Two carbon tubes, 25 mm outside and 22 mm inside, are the skids of a spraying drone with a take-off mass of 31.6 kg. Each tube end needs a foot, 8,000 a year, that keeps mud out of the tube and carries the machine on the ground: 78 N at rest, and about twice that at touchdown. The tube's axis is 16 mm above the ground. Plastic fittings of 30 mm diameter stand on the same tube, the nearest end more than 60 mm from the tube's end, and must not touch level ground. The feet meet stones, stubble, sun and pesticide, and should be replaceable without tools.

A radius of 16 mm puts the foot on the ground and leaves the 30 mm fittings 1 mm clear, so the rubber meets the ground first and takes the wear. The load uses up most of that millimetre: EPDM of 70 Shore A, bearing on 17.5 mm of full-radius length, gives by roughly 0.4 mm at rest and 0.7 mm at touchdown. About 0.3 mm is left for wear, so the rubber must be no softer, and a foot worn further is due for replacement.

EPDM stands sun, water and most farm chemicals. It is compression-moulded as a closed cup. The bore is 24.4 mm on a 25 mm tube, so it is stretched on by hand and holds by its own grip over 29 mm, without glue.

The closed end is 5 mm thick, because the sharp end of the carbon tube pushes against it when a skid runs into something. Its outer edge is bevelled by 2.5 mm, so that it slides over stubble instead of catching. Two shallow grooves, 1 mm deep, run round the outside.

CAD program (CadQuery, mm):

```python
"""Skid cap, drawn standing on its closed end: Z is the tube's axis, z = 0 the outer face, and the tube's end rests at z = 5."""

import cadquery as cq

LEG_D = 25
SKID_Z = 16
FOOT_L = 34
FOOT_END = 5

foot = (
    cq.Workplane("XZ")
    .polyline([
        (0, 0), (SKID_Z - 2.5, 0), (SKID_Z, 2.5), (SKID_Z, 8), (SKID_Z - 1, 10), (SKID_Z - 1, 12), (SKID_Z, 14),
        (SKID_Z, 20), (SKID_Z - 1, 22), (SKID_Z - 1, 24), (SKID_Z, 26), (SKID_Z, FOOT_L - 2), (SKID_Z - 1.5, FOOT_L),
        (LEG_D / 2 - 0.3, FOOT_L), (LEG_D / 2 - 0.3, FOOT_END), (0, FOOT_END),
    ])
    .close()
    .revolve(360, (0, 0, 0), (0, 1, 0))
)

result = foot
```
